- Stops a drain valve from twisting the pipe behind it, which is welded to a thin tank floor.
- Datum: the pipe's axis at the inner face of the case's end wall.
- The pipe's nipple has a hexagon 24 mm across flats, flats upright, one corner down. It reaches 4 mm inside the wall.
- The wall has two 4.5 mm holes, 26 mm to either side of the axis and 9 mm below it, for M4 bolts.
- Fitted from inside and below, with pipe and nipple already in place.
- The welded pipe may sit 1 mm off in any direction.
- Worst load: 10 N m about the pipe's axis, when a hose is tightened.
- Occasional drips of detergent. 4,000 a year.

The nipple is already in place, so a closed ring cannot go over it. A fork, open at the top, can be pushed up from below.

The slot is 24.4 mm wide, 0.2 mm clear of each flat, and ends 0.2 mm below the lower corner. The nipple can turn by up to 1.7° before it is held.

The plate must follow the pipe, so its bolt holes are 7 mm: an M4 bolt has 1.5 mm of play all round. The grip then depends on friction. The load is 10 / 0.052 = 192 N per bolt. An M4 bolt at 2 N m clamps with about 2.5 kN, which holds 375 N at a friction of 0.15. Heavy washers must span the wide holes.

I cut it by laser from 3 mm 304, 72 × 42 mm. That thickness fits within the 4 mm of hexagon inside the wall and gives the flats a firm edge.

The part in build123d (millimetres):

```python
"""Valve plate, y up. The origin is midway between the bolt holes, 9 mm below the pipe's axis; the face at z = 3 lies against the wall."""

import math
from build123d import *

NIPPLE_AF = 24
PLATE_L, PLATE_H, PLATE_T, PLATE_R, PLATE_PLAY = 72, 42, 3, 4, 0.2  # a fork that leads torque and knocks into the wall
PLATE_SCREWS = (-26, 26)
PLATE_DROP = 9
PLATE_SET = 7
FORK_W, FORK_DEEP = NIPPLE_AF + 2 * PLATE_PLAY, PLATE_H / 2 - PLATE_DROP + NIPPLE_AF / math.sqrt(3) + PLATE_PLAY

with BuildPart() as plate:
    with BuildSketch():
        RectangleRounded(PLATE_L, PLATE_H, PLATE_R)
        with Locations((0, PLATE_H / 2)):
            Rectangle(FORK_W, 2 * FORK_DEEP, mode=Mode.SUBTRACT)
        with Locations(*[(x, 0) for x in PLATE_SCREWS]):
            Circle(PLATE_SET / 2, mode=Mode.SUBTRACT)
    extrude(amount=PLATE_T)

result = plate.part
```
